The satellite receiver of a drone, with its compass, must stand clear of the power wiring, behind the edge of the equipment deck. This part carries it there. Measure from the midpoint between two M3 holes in the deck, on its top face.

- The holes are 18 mm apart, across the aircraft.
- The deck ends 18 mm behind them.
- The receiver is a disc, 50 mm across and 14 mm high, 34 g, with a flat underside for adhesive. Its centre belongs 40 mm behind the holes and its underside 20 mm above the deck.
- Nothing magnetic near the compass.
- Pull-ups reach 3.9 g, when the drone flies without its payload. The space is dry, -15 to 50 °C.

We need 500 a year.

The receiver sits beyond the deck's edge and 20 mm up, so the part is a Z: a foot on the deck, an upright web and a shelf reaching back. One strip of sheet with two bends gives that without a joint. It is 5052 aluminium, which is not magnetic and bends well, laser-cut and folded at an inside radius of 2 mm.

At 3.9 g the receiver weighs 1.3 N. With a lever of 30 mm to the web, that is 39 N mm on a section 30 mm wide and 2 mm thick, or about 2 MPa. Strength is no issue.

The shelf reaches 52 mm back from the web, so the disc overhangs it by 3 mm at the end and 10 mm at each side, and still has a broad face for adhesive. The foot's 3.4 mm holes lie 10 mm from the web, which keeps the screw heads off the bend.

CAD program (FreeCAD, mm):

```python
"""Antenna bracket. A Z of sheet: the origin is under the middle of its web."""

import math

import FreeCAD as App
import Part
from FreeCAD import Vector

CLEAR = {3: 3.4, 4: 4.5, 6: 6.4}  # clearance holes
SHEET_T = 2
BRACKET_W = 30
BRACKET_H = 20
BRACKET_FOOT = 16
BRACKET_TOP = 52
BEND_R = 2
BRACKET_FEET = [(s * 9, 10) for s in (1, -1)]

t = SHEET_T
x0 = -BRACKET_W / 2
outer_r = BEND_R + t

# centres of the two bends
yb = t / 2 + BEND_R
z_low = outer_r
z_high = BRACKET_H - outer_r


def line(a, b):
    return Part.LineSegment(Vector(x0, *a), Vector(x0, *b)).toShape()


def bend(s, z, r):
    """A quarter arc about (s * -yb, z), bulging towards s in both y and z."""
    y = -s * yb
    d = s * r * math.sqrt(0.5)
    return Part.Arc(
        Vector(x0, y + s * r, z),
        Vector(x0, y + d, z + d),
        Vector(x0, y, z + s * r),
    ).toShape()


side = Part.Wire([
    line((yb, 0), (BRACKET_FOOT, 0)),
    line((BRACKET_FOOT, 0), (BRACKET_FOOT, t)),
    line((BRACKET_FOOT, t), (yb, t)),
    bend(-1, z_low, BEND_R),
    line((t / 2, z_low), (t / 2, z_high)),
    bend(1, z_high, outer_r),
    line((-yb, BRACKET_H), (-BRACKET_TOP, BRACKET_H)),
    line((-BRACKET_TOP, BRACKET_H), (-BRACKET_TOP, BRACKET_H - t)),
    line((-BRACKET_TOP, BRACKET_H - t), (-yb, BRACKET_H - t)),
    bend(1, z_high, BEND_R),
    line((-t / 2, z_high), (-t / 2, z_low)),
    bend(-1, z_low, outer_r),
])
part = Part.Face(side).extrude(Vector(BRACKET_W, 0, 0))

for x, y in BRACKET_FEET:
    part = part.cut(Part.makeCylinder(CLEAR[3] / 2, t + 2, Vector(x, y, -1)))

result = part
Part.show(result)
```
